Side wall of a belt table on the operator's side, 30 a year, hosed down. It carries half the table and its bottles, about 2 kN.

Datum: drive shaft axis. Positions are mm toward the tail / up.
- Four-bolt bearings outside, M10 on an 83 mm square, 30 mm shafts: 0/0 and 1,724/0.
- M8 pairs, 48 mm apart, for the bed: 870/0 and 1,545/0. The bed's plate at 870/0 lies against the inner face, centred there, 76 mm wide and 116 mm high.
- M8 for return rods: 870/-108 and 1,395/-108.
- M8 for rail posts: -92 and 1,642, each at 0 and +40.
- M8 for the tail cover: 1,817 at -136 and +35; its face is at 1,835.
- Two legs below, tops at -160, centred at 20 and 1,805. They reach 57 mm inward from the wall's outer face.
- Outfeed end: -110.

The mat's top is at +96 and its edge 22.5 mm inside the outer face. Its slack hangs between 80 and 840 and gets lower with wear. Add a few spare M8 holes for accessories.

Bearings, bed, rods, posts and cover all bolt to one flat wall, so a single laser-cut sheet puts all holes in true relation. I use 3 mm stainless 304, 1,945 mm long and 230 mm high. As a beam between the legs it sees 2,000 x 1,785 / 8 = 446 N m, or about 17 MPa.

The top edge is at +70, above the bearing flanges and 26 mm under the mat's top. The shafts pass 40 mm openings, each with four 11 mm holes.

Along the bottom a foot is folded inward. It stiffens the edge, and its width of 62 mm covers the leg tops for welding. The mat's slack would land on it, so between 80 and 840 mm the foot is cut back to 19 mm. That clears the mat's edge by 3.5 mm, however low it hangs. The cut ends short of both legs.

The lower corner at the outfeed is bevelled by 82 mm. Seven spare 9 mm holes serve accessories. One of them is at 920/+53 and not at 906, straight above the one at 906/-134: there the corner of the bed's plate, which reaches 908/+58, would block it. At 920 a nut and a 16 mm washer clear the plate by 4 mm.

The model, in CadQuery:

```python
"""Near table side."""

import math
import cadquery as cq

SIGNS = (-1, 1)
BEND_R = {1.5: 1.5, 2: 2, 3: 4, 4: 5, 5: 6.5, 6: 9}  # inside radius by sheet thickness
CLEAR = {4: 4.5, 5: 5.5, 6: 6.6, 8: 9, 10: 11, 12: 13.5}  # ISO 273 medium
UCF206 = dict(bore=30, side=108, bolts=83, screw=10, flange=13, boss=80, high=31, ring=42, long=40)
TABLE_X0 = -2630
TABLE_X1 = -685
SIDE_T, SIDE_Z0, SIDE_Z1, SIDE_FOOT, SIDE_CORNER = 3, 845, 1075, 62, 82
DRIVE_X, BELT_AXIS_Z = -2520, 1005
BELT_T = 12.7
BELT_PITCH = 25.4
BELT_LINKS = 158
BELT_SLACK = 6
BELT_TOOTH = (22, 12, 5)
BELT_R = (BELT_PITCH / math.sin(math.pi / BELT_TOOTH[0]) + BELT_T) / 2  # the hinges lie on the pitch circle
TAIL_X = DRIVE_X + round(((BELT_LINKS - BELT_TOOTH[0]) * BELT_PITCH - BELT_SLACK) / 2)
SAG_X, SAG_FOOT = (-2440, -1680), 19  # the slack hangs here and tensions the mat; the sides' feet are cut back for it
BED_INSET = 179
BED_MID_X = -1650
PAIR_GAP = 48
BED_X = (DRIVE_X + BED_INSET, BED_MID_X, TAIL_X - BED_INSET)
RETURN_D, RETURN_X = 25, (-1650, -1125)
RETURN_Z = BELT_AXIS_Z - BELT_R - RETURN_D / 2
COVER_SCREW_IN = 18
TAIL_COVER_SCREWS = (869, 1040)
POST_SCREW_Z = (1005, 1045)
SIDE_HOLES = [(-1700, 1058), (-1600, 1058), (-1700, 871), (-1614, 871), (-1349, 1058), (-934, 939), (-934, 877)]  # spare, clear of the bed's plates
FENCE_POST_X = (TABLE_X0 + COVER_SCREW_IN, -878)


def square_of(size, x=0, y=0):
    return [(x + s * size / 2, y + t * size / 2) for s in SIGNS for t in SIGNS]


knee, bend = TABLE_X0 + SIDE_CORNER, SIDE_Z0 + SIDE_T + BEND_R[SIDE_T]
corners = [(knee, bend), (TABLE_X1, bend), (TABLE_X1, SIDE_Z1), (TABLE_X0, SIDE_Z1), (TABLE_X0, bend + 14 + SIDE_CORNER), (knee, bend + 14)]
screws = [*((x + s * PAIR_GAP / 2, BELT_AXIS_Z) for x in BED_X[1:] for s in SIGNS), *((x, RETURN_Z) for x in RETURN_X),
          *((x, z) for x in FENCE_POST_X for z in POST_SCREW_Z), *((TABLE_X1 - COVER_SCREW_IN, z) for z in TAIL_COVER_SCREWS)]


def local(points):
    return [(x - DRIVE_X, z - BELT_AXIS_Z) for x, z in points]


# the sheet, with its outer face on XY
side = (
    cq.Workplane("XY")
    .polyline(local(corners)).close()
    .extrude(-SIDE_T)
)
holes = cq.Workplane("XY").pushPoints(local([*screws, *SIDE_HOLES])).circle(CLEAR[8] / 2).extrude(-SIDE_T)
side = side.cut(holes)
for x in (0, TAIL_X - DRIVE_X):
    bore = cq.Workplane("XY").center(x, 0).circle((UCF206["bore"] + 10) / 2).extrude(-SIDE_T)
    bolts = cq.Workplane("XY").pushPoints(square_of(UCF206["bolts"], x)).circle(CLEAR[10] / 2).extrude(-SIDE_T)
    side = side.cut(bore).cut(bolts)

# the foot, folded from the lower edge
y, r = bend - BELT_AXIS_Z, BEND_R[SIDE_T]
R = r + SIDE_T
c = math.sqrt(0.5)
foot = (
    cq.Workplane("YZ", origin=(knee - DRIVE_X, 0, 0))
    .moveTo(y, 0)
    .threePointArc((y - R * c, -R + R * c), (y - R, -R))
    .lineTo(y - R, -SIDE_FOOT)
    .lineTo(y - r, -SIDE_FOOT)
    .lineTo(y - r, -R)
    .threePointArc((y - r * c, -R + r * c), (y, -SIDE_T))
    .close()
    .extrude(TABLE_X1 - knee)
)

# room for the belt's slack
sag = (
    cq.Workplane("XY")
    .box(SAG_X[1] - SAG_X[0], SIDE_T, 2 * SIDE_FOOT, centered=(True, False, False))
    .edges("|Y").fillet(20)
    .translate((sum(SAG_X) / 2 - DRIVE_X, SIDE_Z0 - BELT_AXIS_Z, -SAG_FOOT - 2 * SIDE_FOOT))
)

result = side.union(foot).cut(sag)
```
